This rib closes the inner end of a drone's wing half, 2.6 mm from the centreline. The wing has a 340 mm chord there, 13% thick with a flat underside, and 0.6 mm skins glued to the rib. Measure y from the chord's front and z from the underside.

Other neighbours:
- two spar caps, 10 mm wide and 5 mm deep, under the skins at y 99;
- a shear web between the caps and a leading edge strip, both ending at the rib's outboard face;
- the wing's front tongue, glued inboard ahead of y 75;
- a rear spar, whose front face is 56 mm ahead of the section's sharp end;
- a 27 mm tube, the joiner's socket, through the rib at y 140, z 21.

At 3 g the socket presses on the wing's root with about 170 N, shared with a 6 mm doubler just outboard. Keep it light; ten a year.

A flat profile with many accurate slots suits laser-cut birch plywood. I take 2 mm. Even if the rib carried the socket's 170 N alone, the bearing pressure would be 170 / (27 × 2) = 3 MPa.

The outline is the wing section less 0.65 mm, for the skin and its glue. It ends just short of the rear spar. The cap notches are 10.3 mm wide, so the caps drop in. There is no slot between them, because the web stops at this rib. The nose is whole as far as y 45, for the tongue's glue and the end of the leading edge strip.

The socket's hole is 27.15 mm, a close fit for glue. Three more holes of 25, 22 and 17 mm save weight. One lies ahead of the spar and two behind the socket, each sized to the depth of the section there. The first, from y 46 to 71, takes about 300 mm² of the tongue's glue and leaves about 780 mm². Even the wing half's whole lift at 3 g, 110 N, would load that by only 110 / 780 = 0.14 MPa on average. About 12 mm of wood stays between the socket and the next hole, where the load enters.

CAD program (OpenSCAD, mm):

```openscad
// Wing rib A.

$fn = 96;

GLUE = 0.05;  // glue line
SKIN = 0.6;
RIB = 2;
WING_SECTION = [[0.17, 0, 120], [-0.02, 0.018, 5.6], [0.07, 0.097, 18], [0.17, 0.123, 55], [0.29, 0.13, 130], [0.42, 0.124, 160], [0.58, 0.099, 200]];  // part of chord, height in chords, outer radius, from below round the nose
DIHEDRAL = 0.5;
TAPER_SPAN = 1190;
WING_RIB = 2.6;
SPAR_AT = [0.29, 0.13];
SPAR_CAP = [10, 5];
SPAR_CROWN = 0.95;
REAR_SPAR = 6;
LIGHTENING = [[0.17, 0.061, 0.075], [0.52, 0.054, 0.065], [0.63, 0.044, 0.05]];  // place, height and diameter in chords
JOINER_Y = 140;
JOINER_Z = 21;
SOCKET_D = 27;

ROOT = 340;
TIP = 146;
SWEEP = 124;
FLAP = 50;  // distance of the rear spar from the section's sharp end
WEB_FOOT = SKIN + GLUE + SPAR_CAP[1];
ARC_STEPS = 48;

// x runs out along the span, y aft, z through the wing's thickness.
function unit(v) = v / norm(v);
function chord(x) = ROOT + (TIP - ROOT) * x / TAPER_SPAN;
function point(x, u, v = 0) = [x, SWEEP * x / TAPER_SPAN + u * chord(x), v * chord(x)];
function ruling(u, v = 0) = unit(point(TAPER_SPAN, u, v) - point(0, u, v));
function slide(p, along, x) = p + along * ((x - p[0]) / along[0]);
function flat(p) = [p[1], p[2]];

ring = concat([[1, 0]], [for (c = WING_SECTION) [c[0], c[1]]], [[1, 0]]);
normals = [for (i = [0 : len(ring) - 2])
    let (a = ring[i], b = ring[i + 1])
    unit(cross(ruling(a[0], a[1]), point(0, b[0], b[1]) - point(0, a[0], a[1])))];
last_normal = normals[len(normals) - 1];
aft = unit(last_normal + normals[0]);
up = unit(last_normal - normals[0]);
wedge = acos(last_normal * up);

function half_thick(back, depth = 0) = back * tan(wedge) - depth / cos(wedge);

// A point back from the sharp end: on the lower face (side -1) or on the upper one (1).
function rear(x, depth, back, side) =
    flat(slide(point(x, 1) - aft * back + up * (side * half_thick(back, depth)), ruling(1), x));

function circumcentre(p, q, s) =
    let (a = q - p, b = s - p, d = 2 * (a[0] * b[1] - a[1] * b[0]))
    p + [b[1] * (a * a) - a[1] * (b * b), a[0] * (b * b) - b[0] * (a * a)] / d;

// Clockwise arc from p through q to s.
function arc(p, q, s) =
    let (
        c = circumcentre(p, q, s),
        r = norm(p - c),
        start = atan2(p[1] - c[1], p[0] - c[0]),
        end = atan2(s[1] - c[1], s[0] - c[0]),
        turn = (start - end + 360) % 360
    )
    [for (i = [0 : ARC_STEPS])
        let (t = start - turn * i / ARC_STEPS)
        c + r * [cos(t), sin(t)]];

// The rolled bend at corner i, depth below the outer surface.
function bend(i, x, depth) =
    let (
        k = WING_SECTION[i],
        a = normals[i],
        b = normals[i + 1],
        r = k[2],
        along = ruling(k[0], k[1]),
        centre = point(0, k[0], k[1]) - (a + b) * (r / (1 + a * b)),
        p = [for (n = [a, unit(a + b), b]) flat(slide(centre + n * (r - depth), along, x))]
    )
    arc(p[0], p[1], p[2]);

function web_top(x) = point(x, SPAR_AT[0], SPAR_AT[1])[2] - SPAR_CROWN - SPAR_CAP[1];

module section(x, depth, back) {
    polygon(concat(
        [rear(x, depth, back, -1)],
        [for (i = [0 : len(WING_SECTION) - 1]) each bend(i, x, depth)],
        [rear(x, depth, back, 1)]
    ));
}

module joiner_hole(x) {
    translate([JOINER_Y, JOINER_Z * cos(DIHEDRAL) - x * sin(DIHEDRAL)])
        circle(d = SOCKET_D + 0.15);
}

module wing_rib() {
    x = WING_RIB + RIB / 2;
    y = point(x, SPAR_AT[0])[1];
    top = web_top(x + RIB / 2);

    translate([WING_RIB, 0, 0])
        rotate([90, 0, 90])
            linear_extrude(height = RIB)
                difference() {
                    section(WING_RIB + RIB, SKIN + GLUE, FLAP + REAR_SPAR + GLUE);

                    // spar caps
                    for (z = [WEB_FOOT - 5, top + 5])
                        translate([y, z])
                            square([SPAR_CAP[0] + 0.3, 10.05], center = true);

                    for (hole = LIGHTENING)
                        translate(flat(point(x, hole[0], hole[1])))
                            circle(d = round(hole[2] * chord(x)));

                    joiner_hole(x);
                }
}

wing_rib();
```
